An operator at a measuring bench scans each panel and needs somewhere to drop the hand scanner between scans.

- It mounts on the bench's right front post, a 50 mm square profile with a 10 mm slot down its middle that takes M6 nuts at any height.
- Datum: the slot's centreline on the post's front face. The bench ends 25 mm to the right, and nothing may stand out past that. To the left the space is open.
- The scanner's head is up to 105 mm wide and 70 mm deep. It should drop in from above and be easy to grip again.
- The scanner weighs under 1 kg, but a passing knee or hand may press down on the front with 100 N.
- The holder must not swing round on the post.
- Twelve a year, in a workshop.

This is an open pocket folded from one piece of 2.5 mm 5052, which bends to a 2.5 mm inside radius without cracking. Outside it is 125 mm wide, 120 high and 85 deep. That leaves 120 × 80 mm inside for the scanner's head.

The back is full height for the screws, while the front stops at 70 mm. The sides slope down between them, so a hand can reach the grip. The folds stop short of each other at the corners, which need no weld.

Two 6.6 mm holes sit 25 mm from the right edge, over the slot, so the holder ends flush with the bench. They are 81 mm apart in height, and the second stops the holder from turning. The lower one lies behind the front wall and is tightened with an angled key from inside. Pressing on the front gives 100 × 85 = 8,500 N mm, about 90 N on the upper screw. A third hole sits near the left edge.

The part in FreeCAD (millimetres):

```python
"""Scanner holder. Lies on its back; its origin is the lower left corner."""

import math

import FreeCAD as App
import Part
from FreeCAD import Vector

UP = Vector(0, 0, 1)
REAR = Vector(0, 1, 0)
CLEAR = {3: 3.4, 4: 4.5, 5: 5.5, 6: 6.6, 8: 9}
HOLDER = (125, 120, 85)
HOLDER_FRONT = 70
HOLDER_T = 2.5
HOLDER_HOLES = [(100, 95), (100, 14), (25, 95)]  # the lower one keeps it from turning


def flange(a, b, up, t, height):
    """Folds a flange square up from the edge a-b of a sheet wall that lies to its left, with an inside radius of t.
    The edge lies on the wall's outside; up points to its inside. The height is an outside size."""
    out = (b - a).normalize().cross(up)

    def point(u, v):
        return b + out * u + up * v

    c = math.sqrt(0.5)
    section = Part.Wire([
        Part.Arc(point(0, 0), point(2 * t * c, 2 * t * (1 - c)), point(2 * t, 2 * t)).toShape(),
        Part.LineSegment(point(2 * t, 2 * t), point(2 * t, height)).toShape(),
        Part.LineSegment(point(2 * t, height), point(t, height)).toShape(),
        Part.LineSegment(point(t, height), point(t, 2 * t)).toShape(),
        Part.Arc(point(t, 2 * t), point(t * c, t * (2 - c)), point(0, t)).toShape(),
        Part.LineSegment(point(0, t), point(0, 0)).toShape(),
    ])
    return Part.Face(section).extrude(a - b)


(width, height, depth), t = HOLDER, HOLDER_T
left, right, low, relief = 2 * t, width - 2 * t, 2 * t, 0.5

back = Part.makeBox(right - left, height - low, t, Vector(left, low, 0))
bottom = flange(Vector(left + relief, low, 0), Vector(right - relief, low, 0), UP, t, depth - 2 * t)
front = flange(Vector(left + relief, 0, depth - 2 * t), Vector(right - relief, 0, depth - 2 * t), REAR, t, HOLDER_FRONT)
right_side = flange(Vector(right, low + relief, 0), Vector(right, height, 0), UP, t, depth)
left_side = flange(Vector(left, height, 0), Vector(left, low + relief, 0), UP, t, depth)
holder = back.multiFuse([bottom, front, right_side, left_side]).removeSplitter()

slope = Part.makePolygon([
    Vector(0, height, 3 * t),
    Vector(0, height, depth),
    Vector(0, HOLDER_FRONT, depth),
    Vector(0, height, 3 * t),
])
holder = holder.cut(Part.Face(slope).extrude(Vector(width, 0, 0)))

for x, y in HOLDER_HOLES:
    holder = holder.cut(Part.makeCylinder(CLEAR[6] / 2, t, Vector(x, y, 0)))

result = holder.removeSplitter()
Part.show(result)
```
